Three of these go into every M8 sensor plug, which makes 1,500,000 a year. Each one must be able to carry 0.5 A at 24 V from a soldered cable core to the socket's spring contact.

Reckon from the rear face of the nylon carrier. The pin is pushed in from behind, through a 1.0 mm hole that is 15.5 mm long, and its tip must end 21 mm ahead of that face. The socket takes a 1.0 mm round pin. Plugging in pushes the pin backwards, and it must not move. Behind the face there is 3 mm of room for joining a 0.14 mm2 stranded core; neighbouring pins are 2.4 mm away, centre to centre. The joint is later embedded in plastic. The contact must stay good after many matings in damp air.

Brass C260 conducts well and is ductile enough to be cold headed from wire, which wastes almost nothing at 1.5 million a year. Gold over nickel keeps the contact resistance low in damp air.

The contact is 1.0 mm across with a nose rounded to 0.4 mm, so it enters the socket's spring without scraping. The rear is a barrel, 1.4 mm across and 2.2 mm long. Its shoulder stops on the carrier and sets the tip at 21 mm, and its end is where the press pushes. It leaves 1.0 mm to the next pin's barrel.

The barrel holds a solder cup, 0.8 mm across and 1.8 mm deep, for the stranded core. In front of the shoulder a knurled band, 1.1 mm across and 2.5 mm long, bites 0.05 mm into the hole all round and resists the push of plugging in. The whole pin is 23.2 mm long.

CAD program (OpenSCAD, mm):

```openscad
// Pin. Solder cup, knurled band that grips in the carrier, and contact.
// x runs forward from the barrel's rear end; the carrier's rear face is at x = 2.2.
// The band is drawn plain, at the knurl's outside diameter.

$fn = 96;

PIN_L = 23.2;
PIN_D = 1;
PIN_R = 0.4;
BARREL_D = 1.4;
BARREL_L = 2.2;
SOLDER_D = 0.8;
SOLDER_DEPTH = 1.8;
BAND_D = 1.1;
BAND_L = 2.5;

eps = 0.01;

// A cylinder along x.
module rod(d, x0, x1) {
    translate([x0, 0, 0])
        rotate([0, 90, 0])
            cylinder(d = d, h = x1 - x0);
}

// A cylinder along x from the origin, its far end rounded by r.
module round_rod(d, l, r) {
    rotate([0, 90, 0])
        rotate_extrude()
            polygon(concat(
                [[0, 0], [d / 2, 0]],
                [for (i = [0 : 24])
                    let (a = i * 90 / 24)
                    [d / 2 - r + r * cos(a), l - r + r * sin(a)]],
                [[0, l]]
            ));
}

difference() {
    union() {
        round_rod(PIN_D, PIN_L, PIN_R);
        rod(BAND_D, 0, BARREL_L + BAND_L);
        rod(BARREL_D, 0, BARREL_L);
    }
    rod(SOLDER_D, -eps, SOLDER_DEPTH);
}
```
